Each of a cutter's two drums drives the pick chain by the ends of its pins, which are 14 mm thick and lie ten to the turn on a circle of 155.3 mm at 48 mm pitch. From the tool's middle plane, the links end at 72.5 mm, the pins at 85 mm, and the drum's flat inner face is at 87 mm, with a round seat there of 122 mm diameter and 3 mm depth; a seal carrier of 110 mm turns with the drum and passes through the middle. The part that catches the pins must bear up to 13 kN at the pin circle, in grit without oil, and both drums must hold theirs in the same phase. Eighty are needed a year.

A separate ring can be hardened and replaced without touching the welded drum. It is turned from 42CrMo4 hollow bar, its ten pockets are milled, and it is hardened to 46 HRC against grit.

The ring is 13 mm thick, which leaves 1.5 mm to the links and lets the pins reach 11 mm into it. One pocket alone would see 13 kN / (14 × 11) = 84 MPa. Pockets have a 7.3 mm radius for the pin's 7 mm and open outward at 60°, so pins enter freely and dirt can leave.

A spigot 2.8 mm long centres the ring in the drum's seat without touching its bottom. Five countersunk M10 screws keep the chain side flush, and one 10 mm spring pin sets the phase. Screws and pin stand between pockets, where the ring is widest. The 112 mm bore clears the seal carrier.

The part in CadQuery (millimetres):

```python
"""Sprocket ring. Its chain side is z = 0, 74 mm from the tool's middle plane, and z points to the drum."""

import math
import cadquery as cq

LEAD = 0.8  # lead-in chamfer of bores, spigots and shaft ends
CLEAR = {5: 5.5, 6: 6.6, 8: 9, 10: 11, 12: 13.5, 16: 17.5}  # ISO 273 clearance holes
SINK = {5: 11.4, 10: 22.6}  # countersinks for ISO 10642 heads
DRIVE_PIN = (6, 10, 24)
PITCH = 48
TEETH = 10
PITCH_R = PITCH / 2 / math.sin(math.pi / TEETH)
SPROCKET_D, SPROCKET_T, SPROCKET_BORE, SPROCKET_PCD, POCKET_R, FLANK = 180, 13, 112, 138, 7.3, 30
SPROCKET_SPIGOT, SPROCKET_SPIGOT_L = 122, 3


def ring_of(diameter, count, start=0):
    """Points evenly spaced on a circle."""
    turns = [math.radians(start + 360 * k / count) for k in range(count)]
    return [(diameter / 2 * math.cos(a), diameter / 2 * math.sin(a)) for a in turns]


SPROCKET_HOLES = ring_of(SPROCKET_PCD, 5)
SPROCKET_PIN_AT = (-SPROCKET_PCD / 2, 0)
END_PLAY = 0.2

apex = PITCH_R - POCKET_R / math.sin(math.radians(FLANK))
rim = SPROCKET_D / 2
mouth = (rim - apex) * math.tan(math.radians(FLANK))

spigot = (
    cq.Workplane("XY")
    .circle((SPROCKET_SPIGOT - 0.25) / 2)
    .extrude(SPROCKET_T + SPROCKET_SPIGOT_L - END_PLAY)
    .faces(">Z")
    .edges()
    .chamfer(LEAD)
)
ring = (  # its teeth pass under the chain's outermost picks, which lean out over them
    cq.Workplane("XY")
    .circle(SPROCKET_D / 2)
    .extrude(SPROCKET_T)
    .edges("%CIRCLE")
    .chamfer(LEAD)
    .union(spigot)
    .faces("<Z")
    .workplane(origin=(0, 0, 0))
    .hole(SPROCKET_BORE)
    .edges("%CIRCLE")
    .edges(cq.selectors.RadiusNthSelector(0))
    .chamfer(LEAD)
)

pocket = (
    cq.Workplane("XY")
    .polyline([(apex, 0), (rim, -mouth), (rim, mouth)])
    .close()
    .extrude(SPROCKET_T)
    .edges("|Z and <X")
    .fillet(POCKET_R)
)
for k in range(TEETH):
    ring = ring.cut(pocket.rotate((0, 0, 0), (0, 0, 1), (k + 0.5) * 360 / TEETH))

result = (
    ring.faces("<Z")
    .workplane(origin=(0, 0, 0))
    .pushPoints(SPROCKET_HOLES)
    .cskHole(CLEAR[10], SINK[10], 90)
    .pushPoints([SPROCKET_PIN_AT])
    .hole(DRIVE_PIN[1])
)
```
